Please design the front closure of a gripper's air cylinder, which also carries the jaw guides. Positions are from the joint with the cylinder, along the piston's axis.

Behind it: a 40 mm square body with a 25 H7 bore, free for 5 mm of depth, and four M4 screws on a 30 mm square that reach 7 mm past the joint. A 3 mm dowel, 16.5 mm off the axis, clocks the two.

Through it: a brass rod bush, 10.03 mm shank, with a 13.9 × 7 mm collar at the pressure end. A 12 × 1 O-ring sits on a 12.4 mm step of that collar.

In front: two guide rods with 6.02 mm seats 12 mm long, crossing at 15.5 mm and 24 mm apart. The jaws, 36 mm high, start at 8 mm and must stop 6 mm from the axis; from 21.5 mm on they step in to 5 mm. A moving cam comes back to 22 mm on the axis, and its two arms to 16.5 mm beside it, 12.6 mm apart with 2.3 mm radii at their roots.

Air at 8 bar pushes with 393 N; the jaws pull the rods rearward with 352 N. We need 500 a year.

Plate, guide support and spigot are one piece of aluminium 6061-T6, so no joint lies between the spigot and the jaw guides. The front is milled from square bar. The spigot and both bush seats are then turned in one chucking, which keeps the rod in line with the bore.

The plate is 7.5 mm thick, so all 7 mm of each screw is in thread. A tongue 12 mm wide and 36 mm high runs to 21 mm, 0.5 mm short of the jaws' step and 1 mm short of the cam. Its sides are the jaws' stops and its width takes the rods' full seats. The 10 mm bush bore leaves 1 mm of metal on each side there, and only 0.2 mm at the bevelled nose.

The spigot is 24.94 mm with a 22.6 mm groove. A 1.5 mm O-ring cord has 1.2 mm of room there, a 20% squeeze. The 14 mm collar seat opens through a 20° ramp with rounded edges, so the bush's O-ring isn't cut on its way in.

CAD program (CadQuery, mm):

```python
"""Head. Origin: middle of the face that lies on the cylinder body."""

from math import radians, tan
import cadquery as cq

PLAY = 0.06  # off the spigot
EDGE = 0.3  # broken edges and small lead-ins
FINE_EDGE = 0.2  # mouths of threads, and edges beside a seal
LEAD = 0.5  # lead-in of the spigot
M4 = 4
BODY_W = 40
BORE_D = 25  # H7, honed to Ra 0.2 and hard anodised
BOLT_PITCH = 30
DOWEL_X = -16.5
PLATE_L = 7.5
TONGUE_W, TONGUE_L, TONGUE_BEVEL = 12, 13.5, 0.8
SPIGOT_L = 5
DOWEL_SEAT_D = 2.99  # press-fit reamer for the dowel
SPIGOT_GROOVE_D, SPIGOT_GROOVE_W = 22.6, 2
GUIDE_D = 6
GUIDE_PITCH = 24
GUIDE_AHEAD = 8  # from the plate
JAW_T = 36
ROD_BUSH_D = 10
SEAT_D = 14
SEAT_DEPTH = 7
SEAT_LEAD = 1.5
RING_LEAD_ANGLE, RING_LEAD_R = 20, 0.2  # slope and rounded edges of the collar seat's ramp, to ISO 3601-2
SEAT_MOUTH_D = SEAT_D + 2 * SEAT_LEAD * tan(radians(RING_LEAD_ANGLE))
HEAD_L = PLATE_L + TONGUE_L
HEAD_GUIDE_Z = PLATE_L + GUIDE_AHEAD

plate = (
    cq.Workplane("XY")
    .rect(BODY_W, BODY_W)
    .extrude(PLATE_L)
    .edges("|Z")
    .chamfer(EDGE)
    .faces(">Z")
    .edges()
    .chamfer(EDGE)
)

tongue = (
    cq.Workplane("XY", origin=(0, 0, PLATE_L))
    .rect(TONGUE_W, JAW_T)
    .extrude(TONGUE_L)
    .edges("|Z")
    .chamfer(EDGE)
    .faces(">Z")
    .edges()
    .chamfer(EDGE)
)
bevels = (  # bevels on the tongue's nose
    cq.Workplane("XZ")
    .pushPoints([(-TONGUE_W / 2, HEAD_L), (TONGUE_W / 2, HEAD_L)])
    .polygon(4, 2 * TONGUE_BEVEL)
    .extrude(JAW_T / 2, both=True)
)

# spigot with its O-ring groove
spigot = (
    cq.Workplane("XY")
    .circle((BORE_D - PLAY) / 2)
    .extrude(-SPIGOT_L)
    .faces("<Z")
    .edges()
    .chamfer(LEAD)
)
groove = (
    cq.Workplane("XY", origin=(0, 0, -SPIGOT_L / 2))
    .circle(BORE_D / 2)
    .circle(SPIGOT_GROOVE_D / 2)
    .extrude(SPIGOT_GROOVE_W / 2, both=True)
)

# seat of the rod bush
seat_z = SEAT_DEPTH - SPIGOT_L
seat = (
    cq.Workplane("XZ")
    .polyline(
        [
            (0, -SPIGOT_L),
            (SEAT_MOUTH_D / 2, -SPIGOT_L),
            (SEAT_D / 2, SEAT_LEAD - SPIGOT_L),
            (SEAT_D / 2, seat_z),
            (ROD_BUSH_D / 2 + FINE_EDGE, seat_z),
            (ROD_BUSH_D / 2, seat_z + FINE_EDGE),
            (ROD_BUSH_D / 2, HEAD_L),
            (0, HEAD_L),
        ]
    )
    .close()
    .revolve(360, (0, 0, 0), (0, 1, 0))
)

head = (
    plate.union(tongue.cut(bevels))
    .union(spigot.cut(groove))
    .cut(seat)
    .edges("%CIRCLE")
    .filter(lambda e: e.radius() < SEAT_D / 2 + SEAT_LEAD and e.Center().z < SEAT_LEAD - SPIGOT_L + 0.01)
    .fillet(RING_LEAD_R)
)

head = (
    head.copyWorkplane(cq.Workplane("YZ", origin=(TONGUE_W / 2, 0, HEAD_GUIDE_Z)))
    .pushPoints([(GUIDE_PITCH / 2, 0), (-GUIDE_PITCH / 2, 0)])
    .cskHole(GUIDE_D, GUIDE_D + 2 * EDGE, 90)
)

head = (
    head.copyWorkplane(cq.Workplane("XY", origin=(0, 0, PLATE_L)))
    .rarray(BOLT_PITCH, BOLT_PITCH, 2, 2)  # M4 through
    .cskHole(M4, M4 + 2 * FINE_EDGE, 90)
    .pushPoints([(DOWEL_X, 0)])
    .cskHole(DOWEL_SEAT_D, DOWEL_SEAT_D + 2 * EDGE, 90)
)

result = head
```
